The robot scrubs and drives over tiles, liner and concrete on four of these, in chlorinated water.
- Each sits on a PVC tube, 63 mm outside, between two end flanges 174 mm apart. It must not slip round on the tube.
- The tube's axis runs 51 mm above the floor.
- The robot's body leaves a radius of 54 mm round that axis.
- Load on each: about 3 N in the water, 31 N when the robot stands on the deck.
- It runs both ways at 37.5 rpm, has to loosen dirt between the main points of contact, and must not scratch a liner.
- Fitted by hand, and replaceable. 80,000 a year.

Soft contact that also grips wet tile points to a TPE sleeve with moulded fins, not bristles.

Twelve long fins reach the full 51 mm radius and carry the robot. They taper from 2.4 mm at the root to 1.4 at the tip, so they bend over joints. Between them stand rows of nine short ribs up to 50 mm radius, slanted 50° by turns, which scrub where the long fins have passed. On two long fins alone the axis would stand 51 × cos 15° = 49.3 mm above a flat floor. The ribs reach 0.7 mm further, so they meet the floor and take over the load between one long fin and the next. Ribs of 48 mm would miss it by 1.3 mm, and the 3 N in the water bends the fins by only some 0.5 mm. The corners of the slanted ribs lie at 50.5 mm radius, within the long fins' 51 mm and clear of the body's 54 mm. The pattern works the same in both directions.

The bore is 61.6 mm, so the sleeve stretches 2 % on the tube. With a modulus of about 5 MPa that presses with some 400 N in all. At a friction of 0.5 it holds about 6 N m, against 1.6 N m from 31 N at the fin tips with full grip. No glue is needed, so it can be replaced.

It is 173 mm long, 1 mm less than the gap. Four slides form the fins, which are soft enough to strip out of them.

The part in CadQuery (millimetres):

```python
"""Brush. Long fins, and between them rows of short ones in a zigzag."""

import cadquery as cq

BRUSH_R, SLEEVE_R, FINS, FIN_T = 51, 34, 12, 2
RIBS, RIB_L, RIB_T, RIB_R, RIB_SLANT = 9, 17, 1.8, 50, 50  # on two long fins the axis stands 49.3 up, so the ribs reach the floor
TUBE_D = 63
TUBE_X0 = 7
TUBE_X1 = 181
SLEEVE_GRIP = 0.7

length = TUBE_X1 - TUBE_X0 - 1
fin = (
    cq.Workplane("XY")
    .polyline([(SLEEVE_R - 1, -FIN_T * 0.6), (BRUSH_R, -FIN_T * 0.35), (BRUSH_R, FIN_T * 0.35), (SLEEVE_R - 1, FIN_T * 0.6)])
    .close()
    .extrude(length)
    .val()
)
brush = (
    cq.Workplane("XY")
    .circle(SLEEVE_R)
    .circle(TUBE_D / 2 - SLEEVE_GRIP)
    .extrude(length)
    .polarArray(0, 0, 360, FINS)
    .eachpoint(lambda loc: fin.moved(loc), combine=True)
)
for k in range(RIBS):
    rib = (
        cq.Workplane("XY")
        .box(RIB_R - SLEEVE_R + 1.5, RIB_T, RIB_L, centered=(False, True, True))
        .rotate((0, 0, 0), (1, 0, 0), RIB_SLANT * (-1) ** k)
        .translate((SLEEVE_R - 1.5, 0, (k + 0.5) * length / RIBS))
        .val()
    )
    ring = cq.Workplane("XY").polarArray(0, 180 / FINS, 360, FINS).eachpoint(lambda loc: rib.moved(loc))
    brush = brush.union(ring)

result = brush
```
